- Swinging base of a robot thumb: it carries the thumb's knuckle and the actuator that curls it.
- Datum: swing axis z, mm.
- Hinge: a fixed 6 mm axle between two lugs, with faces at z = −16.8 and 26.8; 70° of swing.
- Swing drive: 45 N from an eye 5 mm thick, on a 3 mm pin parallel to z at (−3.1, 13.6, 19).
- Thumb actuator, 45 N: rear eye at (−18.5, 15, 2), pin along y, 5 mm thick. Its case is 15 mm wide, starts 4.5 mm ahead of the eye and ends at 37 mm. It reaches 6 mm above and 15.5 mm below the line of its eyes, which rises toward the knuckle by 7 to 10° as it works. It goes in from +y.
- Knuckle: 5 mm axle along y at (28, 15, −10), between side bars 15 mm apart.
- First segment: 3 mm pin at (34, 15, −2), hub 6 mm wide.
- 50 a year, indoors.

The two actuators work about axes at right angles, so I combine a hinge bar, a crank and an actuator bay in one sintered PA12 part.

The bar is 12 mm square and 43 mm long, which leaves 0.3 mm at each lug. It is drilled to 6.1 mm and turns on the standing axle. Two 3.2 mm ears form the crank, reamed so that the pin is a press fit.

The bay is open toward +y to let the actuator in. That leaves one wall for the rear eye, so I make it 8 mm thick and use an M3 screw as a cantilever pin. At 45 N × 2.8 mm the screw sees under 100 MPa. The wall itself hangs on a neck beside the bay, only 2.9 mm thick and 16 mm high. There 45 N × 9.35 mm gives 19 MPa in bending, 20 MPa with the direct pull, and the bay's sharp corner adds to that. PA12 breaks at about 45 MPa, so the neck bears a single stall; repeated stalls are to be tested.

The bay's rear wall leans back to clear the rocking case. The nose with the knuckle is the other weak place: the floor rises toward it and a low keel runs below. I estimate 20 MPa at its root when the thumb stalls, to be tested.

The part in build123d (millimetres):

```python
"""Thumb carrier. The thumb's base: a block on a square bar, which the swing actuator turns. The thumb's own actuator is let into its far side."""

import math
from build123d import *

PLAY = 0.6  # between printed faces that move
FREE = 0.4  # a printed hole over its screw
EASY = 0.1  # a drilled hole over the pin or shoulder that turns in it
TIGHT = 0.03  # a reamed hole under the dowel that is pressed into it
LEAD = 0.5  # lead-in chamfer
COMPACT_FROM = 4.5
COMPACT_WIDE = 15
COMPACT_ROD = 5
THUMB_AXLE = (6, 4, 50, 10)
FINGER_AXLE = (5, 2.5, 15, 8)
DIGIT_BORE, CARRIER_BORE = FINGER_AXLE[0] + EASY, THUMB_AXLE[0] + EASY  # drilled, where a print turns on such an axle
JOINT_PIN, EYE_PIN = (3, 14), (3, 12)  # ISO 2338 dowels, in a digit's joints and in the hidden eyes of the hand's actuators
EYE_GAP = COMPACT_ROD + PLAY  # between the ears beside such an eye
SCREW_PIN_HOLE = 3.2  # for the M3 screws through the compact actuators' eyes
SIDE_LINK = 43
PHALANX_PIVOT = (6, 8)
DIGIT_ANCHOR = (-46.5, 12)
NOSE_HALF = (FINGER_AXLE[2] - PLAY) / 2
HUB_HALF = 3
AXLE_BOSS = 4.2
PIN_BOSS = 3.2
NOSE_ROOT, NOSE_SOLE, NOSE_TOP, NOSE_WALL = -8.5, -5, 1, -6.8  # where the nose leaves its frame; the face before the actuator
NOSE_STEP = [(NOSE_ROOT - 3, -1), (NOSE_WALL, -1), (NOSE_WALL, NOSE_TOP), (0, NOSE_TOP), (0, 40)]  # the front of the actuator's bay
MOUNT_POCKET = COMPACT_WIDE / 2 + FREE
THUMB_KNUCKLE = (28, 15, -10)
CARRIER_SOLE = -16.5
CARRIER_TOP = 26.5
CARRIER_FLOOR = 2.7
CARRIER_BAR = 12
CARRIER_EDGE = 2.5
CARRIER_PLAN = [(-6, 0), (5, -4), (22.7, 5), (22.7, 22.2), (-11, 22.2), (-23, 12.2), (-23, 4.2), (-13, 4.2)]
CARRIER_KEEL = [(8, CARRIER_SOLE), (17, CARRIER_SOLE - 1.5), (20.5, CARRIER_SOLE - 1.5)]  # under the root of the nose
CARRIER_RAMP, CARRIER_LEAN = -0.5, 4  # the bay's floor ends so high, seen from the knuckle; its rear wall leans back so far for the rocking actuator
CARRIER_SIDE = [(-6, CARRIER_SOLE), *CARRIER_KEEL, (22.7, -14.5), (22.7, 0), (13, 11), (-6, 11), (-20, 5.5), (-22.5, 2), (-20, -3)]
SWING_Z = CARRIER_TOP - COMPACT_WIDE / 2
SWING_R = 14
SWING_ANGLE = 103


def polar(r, angle, centre=(0, 0)):
    return centre[0] + r * math.cos(math.radians(angle)), centre[1] + r * math.sin(math.radians(angle))


def bearing(a, b):
    return math.degrees(math.atan2(b[1] - a[1], b[0] - a[0]))


SWING_PIN = polar(SWING_R, SWING_ANGLE)
X, Y, Z = Vector(1, 0, 0), Vector(0, 1, 0), Vector(0, 0, 1)
UP = (Align.CENTER, Align.CENTER, Align.MIN)


def aim(at, way, side=None):
    """A place whose z points along way."""
    return Location(Plane(origin=at, x_dir=side, z_dir=way))


def block(x, y, z, mode=Mode.ADD, on=Location()):
    """A box between two values of each of x, y and z."""
    with Locations(on * Pos(sum(x) / 2, sum(y) / 2, sum(z) / 2)):
        Box(abs(x[1] - x[0]), abs(y[1] - y[0]), abs(z[1] - z[0]), mode=mode)


def boss(at, way, d, length, mode=Mode.ADD):
    with Locations(aim(at, way)):
        Cylinder(d / 2, length, align=UP, mode=mode)


def bore(at, way, d, depth, lead=0):
    boss(at, way, d, depth, Mode.SUBTRACT)
    if lead:
        with Locations(aim(at, way)):
            Cone(d / 2 + lead, d / 2, lead, align=UP, mode=Mode.SUBTRACT)


def through(at, d, half, lead=0.3):
    """Across a digit at a point of its side view, between two faces that lie half from its middle."""
    for s in (1, -1):
        bore((at[0], s * half, at[1]), -s * Y, d, half, lead)


def flare(at, way, across, gap, high):
    """The lead-in of a fork: at is the middle of its mouth, and way points into it."""
    with BuildSketch(Plane(at, way, way.cross(across)), mode=Mode.PRIVATE) as wedge:
        outline((0, -gap / 2 - LEAD), (0, gap / 2 + LEAD), (3 * LEAD, gap / 2), (3 * LEAD, -gap / 2))
    extrude(wedge.sketch, high / 2, both=True, mode=Mode.SUBTRACT)


def web(a, ra, b, rb):
    """In a sketch: two circles and what lies between their tangents."""
    along, spread = bearing(a, b), math.degrees(math.acos((ra - rb) / math.dist(a, b)))
    Polygon(polar(ra, along - spread, a), polar(rb, along - spread, b), polar(rb, along + spread, b), polar(ra, along + spread, a), align=None)
    for centre, r in ((a, ra), (b, rb)):
        with Locations(centre):
            Circle(r)


def outline(*points, mode=Mode.ADD):
    """In a sketch: a polygon, whichever way round its corners are given."""
    area = sum(a[0] * b[1] - a[1] * b[0] for a, b in zip(points, points[1:] + points[:1]))
    Polygon(*(points if area > 0 else points[::-1]), align=None, mode=mode)


def digit_nose():
    """The front of a digit's frame: the knuckle, and over it the two ears between which the phalanx turns."""
    with BuildPart(mode=Mode.PRIVATE) as nose:
        with BuildSketch(Plane.XZ):
            web((0, 0), AXLE_BOSS, PHALANX_PIVOT, PIN_BOSS)
        extrude(amount=NOSE_HALF, both=True)
        with BuildSketch(Plane.XZ):
            Circle(SIDE_LINK)
            Circle(AXLE_BOSS, mode=Mode.SUBTRACT)
        extrude(amount=HUB_HALF + PLAY / 2, both=True, mode=Mode.SUBTRACT)
        with BuildSketch(Plane.XZ):
            outline((NOSE_ROOT, NOSE_SOLE), (-1, -AXLE_BOSS + 0.2), (0, NOSE_TOP), (NOSE_WALL, NOSE_TOP), (NOSE_WALL, -2), (NOSE_ROOT, -2))
        extrude(amount=NOSE_HALF, both=True)
        flare((PHALANX_PIVOT[0] + PIN_BOSS, 0, PHALANX_PIVOT[1]), -X, Y, 2 * HUB_HALF + PLAY, 2 * PIN_BOSS)
        through((0, 0), DIGIT_BORE, NOSE_HALF)
        through(PHALANX_PIVOT, JOINT_PIN[0] + EASY, NOSE_HALF)
    return nose.part


x, y, z = THUMB_KNUCKLE
anchor, floor = (x + DIGIT_ANCHOR[0], z + DIGIT_ANCHOR[1]), CARRIER_SOLE + CARRIER_FLOOR
back = anchor[0] + COMPACT_FROM - 0.5
with BuildPart() as carrier:
    with BuildSketch(Plane.XZ):
        outline(*CARRIER_SIDE)
    extrude(amount=30, both=True)
    with BuildSketch():
        outline(*CARRIER_PLAN)
    extrude(amount=30, both=True, mode=Mode.INTERSECT)
    with BuildSketch(Plane.XZ.offset(MOUNT_POCKET - y)):  # the actuator's bay
        front = [(x + a, z + b) for a, b in ((NOSE_WALL, CARRIER_RAMP), *NOSE_STEP[2:])]
        outline((back - CARRIER_LEAN, 30), (back - 0.3, anchor[1]), (back + 0.3, -3), (-30, -3), (-30, -30), (-5, -30), (-5, floor), *front)
    extrude(amount=-20, mode=Mode.SUBTRACT)
    block((-30, back + 2), (y - EYE_GAP / 2, 30), (floor, 30), Mode.SUBTRACT)
    with BuildSketch(Plane.XY.offset(CARRIER_SOLE)):
        RectangleRounded(CARRIER_BAR, CARRIER_BAR, CARRIER_EDGE)
    extrude(amount=CARRIER_TOP - CARRIER_SOLE)
    for s in (1, -1):  # the crank's two ears
        with BuildSketch(Plane.XY.offset(SWING_Z + s * EYE_GAP / 2)):
            web((0, 0), CARRIER_BAR / 2 - 0.5, SWING_PIN, PIN_BOSS + 0.3)
        extrude(amount=s * (EYE_PIN[1] - EYE_GAP) / 2)
    add(digit_nose().moved(Pos(THUMB_KNUCKLE)))
    bore((anchor[0], y - EYE_GAP / 2, anchor[1]), -Y, SCREW_PIN_HOLE, y, 0.3)
    bore((*SWING_PIN, SWING_Z + EYE_PIN[1] / 2), -Z, EYE_PIN[0] - TIGHT, EYE_PIN[1], 0.3)
    bore((0, 0, CARRIER_TOP), -Z, CARRIER_BORE, CARRIER_TOP - CARRIER_SOLE, LEAD)

result = carrier.part
```
